A fishing lure's belly hook needs something to hang from. The hook is a folded double of 1.2 mm wire, 36 mm long, with an eye of 3.2 mm bore. Its shanks spring apart, so the eye snaps over a closed loop. It must swing well aft and to both sides, yet stop before it reaches the splash collar, whose rim is 15 mm ahead of your datum and 6 mm further out than the belly.

Datum is the midpoint between two 2 mm tapping screws, 13.5 mm apart fore and aft, with heads 3.8 mm across and 1.7 mm high. They enter a flat on the plastic belly, about 9 mm wide at the datum, 6.9 mm at 9.25 mm ahead and 5.6 mm as far aft. Another fitting's tab ends 9.9 mm ahead.

A fish may pull with 147 N, mostly aft and down. Fresh water, stored wet; 50,000 a year.

The hook's eye has to encircle whatever carries it, and that settles the waist: a strap 2.4 mm wide and 1 mm thick measures 2.6 mm corner to corner, inside the 3.2 mm bore. I arch it 2.8 mm clear of the belly, which leaves 1.6 mm above the 1.2 mm wire.

Ahead of the datum the strap widens into a half dome, 8.4 mm across, that comes down almost to the belly. The eye cannot slide under it, and the hook stops on it at an estimated 25 degrees forward of hanging. Aft, it swings until it meets the rear screw's head, which stands 2.7 mm off the belly, or the belly itself.

Two flat feet, 5 mm wide, take the screws through 2.1 mm holes. I use 304 stainless for wet storage. The whole dome is drawn in a symmetric blank, then trimmed to half dome, strap and feet. I estimate about 204 MPa in the strap at 147 N, with higher local peaks. Annealed 304 is only sure to bear 205 MPa before it yields, so a pull test is needed.

The part in OpenSCAD (millimetres):

```openscad
/* Hanger. The feet lie on XY, the half dome toward -X. */

$fn = 96;
eps = 0.01;

HANGER_T = 1;
HANGER_SCREWS = 13.5;
FOOT_W = 5;
FOOT_HOLE = 2.1;
DOME_H = 2.8;
DOME_R = 2.9;
DOME_ROOT_R = 3;
DOME_ANGLE = acos(1 - DOME_H / (DOME_R + DOME_ROOT_R));
HANGER_W = 8.4;
STRAP_W = 2.4;
HANGER_CORNER = 0.8;

ARC_STEPS = 24;

// All that lies under the hanger's inner face (lift 0) or outer face (lift HANGER_T), out to reach.
module dome(lift, reach) {
    crown_r = DOME_R + lift;
    root_r = DOME_ROOT_R - lift;
    root_x = (DOME_R + DOME_ROOT_R) * sin(DOME_ANGLE);
    step = DOME_ANGLE / ARC_STEPS;

    rotate_extrude()
        polygon(concat(
            [[0, -DOME_H], [reach, -DOME_H], [reach, lift]],
            [for (i = [0 : ARC_STEPS])
                [root_x - root_r * sin(i * step), DOME_ROOT_R - root_r * cos(i * step)]],
            [for (i = [ARC_STEPS - 1 : -1 : 0])
                [crown_r * sin(i * step), DOME_H - DOME_R + crown_r * cos(i * step)]]
        ));
}

module screws() {
    for (x = [-HANGER_SCREWS / 2, HANGER_SCREWS / 2])
        translate([x, 0])
            children();
}

module half_disc() {
    offset(r = HANGER_CORNER)
        offset(delta = -HANGER_CORNER)
            intersection() {
                circle(d = HANGER_W);
                translate([-HANGER_W, -HANGER_W])
                    square([HANGER_W, 2 * HANGER_W]);
            }
}

module hanger_outline() {
    // inner corners beside the half disc
    offset(r = -HANGER_CORNER)
        offset(delta = HANGER_CORNER) {
            half_disc();
            translate([-HANGER_SCREWS / 4, 0])
                square([HANGER_SCREWS / 2, FOOT_W], center = true);
            square([HANGER_SCREWS, STRAP_W], center = true);
        }
    screws()
        circle(d = FOOT_W);
}

module hanger() {
    difference() {
        intersection() {
            translate([0, 0, -eps])
                linear_extrude(height = 2 * DOME_H)
                    hanger_outline();
            dome(HANGER_T, HANGER_SCREWS);
        }
        dome(0, HANGER_SCREWS);
    }
}

module holes() {
    screws()
        cylinder(h = 2 * DOME_H, d = FOOT_HOLE, center = true);
}

difference() {
    hanger();
    holes();
}
```
